Wires run through the hollow motor shaft of a robot's wrist joint, which spins at 3,030 rpm. We need a tube that stands between them and turns only with the slow output. It also carries the output's code ring back to the circuit board.

Heights start at the tube's output end.

- 0 to 5.5: output flange, 12 H7 bore, two M2.5 set screws at 2.7.
- 6.5 to 60.5: the shaft, bore 13.
- 68.5 to 72.5: ball bearing 12 × 18 × 4, which centres the tube.
- From 72.5: code ring, bore 12.06, to be bonded. Its lip holds down a 0.3 mm thick flange of the plastic liner, which sits on the tube's end; that flange's top is at 75.

The liner is 9.9 mm outside. For repairs the tube must come out toward the code ring, bearing and all. We build 12,000 joints a year.

The tube has to be thin, straight and hard enough for set screws, so I turn it from drawn 304 stainless tube and grind the outside. It is 74.7 mm long with a 10 mm bore and walls of about 1 mm. The bore takes the liner with slight play.

The shank is 11.96 mm across. It slides into the flange's 12 mm bore, where the two screws lock it once the code ring's height has been gauged. Inside the 13 mm shaft it keeps 0.5 mm of air all round.

Only the last 7 mm or so are larger, at 12.008 mm, for a light press in the bearing; the code ring is bonded on the same diameter. Since every larger diameter is at this end, the tube pulls out in one piece with bearing and ring once the screws are slack. The bearing sits directly below the code ring, where run-out would disturb the reading most.

The part in CadQuery (millimetres):

```python
"""Small cable tube. Z runs along it toward the code ring; its output end, where the brief's heights start, lies at z = -57.5."""

import cadquery as cq

spline = -46  # strain wave gear's output
bearing_w, tube_r, tube_seat, liner = 5, 6, 5.5, 0.3  # hollow shaft
star, star_t, friction_t, clip_t = 7.5, 1.5, 0.8, 1.2  # brake
SLIP = 0.02
steady_bearing_w = 4  # thin ball bearing 6701-ZZ, 12 x 18 x 4
CABLE_TUBE_WALL = 1
CODE_RING_T = 2
STEADY_PRESS = 0.004  # on the radius
PLATE_T = 2.5
BOARD_GAP = 3
SENSOR_GAP = 1.5

clip = star + star_t + friction_t
plate = clip + clip_t + 3
board = plate + PLATE_T + BOARD_GAP
ring_top = board - SENSOR_GAP
front_bearing = spline - bearing_w
tube_end = front_bearing - 1 - tube_seat
tube_top = ring_top - 0.5 - liner
tube_bore = tube_r - CABLE_TUBE_WALL
hub_top = ring_top - CODE_RING_T - 0.5
steady_z = hub_top - 0.5 - steady_bearing_w


def cable_tube(edge=0.3):
    """Keeps the wires off the spinning shaft, and carries the output's angle back to the board."""
    shank, seat = tube_r - SLIP, tube_r + STEADY_PRESS
    return (
        cq.Workplane("XZ")
        .polyline([
            (tube_bore, tube_end),
            (shank - edge, tube_end),
            (shank, tube_end + edge),
            (shank, steady_z - 2),
            (seat, steady_z - 1),
            (seat, tube_top - edge),
            (seat - edge, tube_top),
            (tube_bore, tube_top),
        ])
        .close()
        .revolve(360, (0, 0), (0, 1))
    )


result = cable_tube()
```
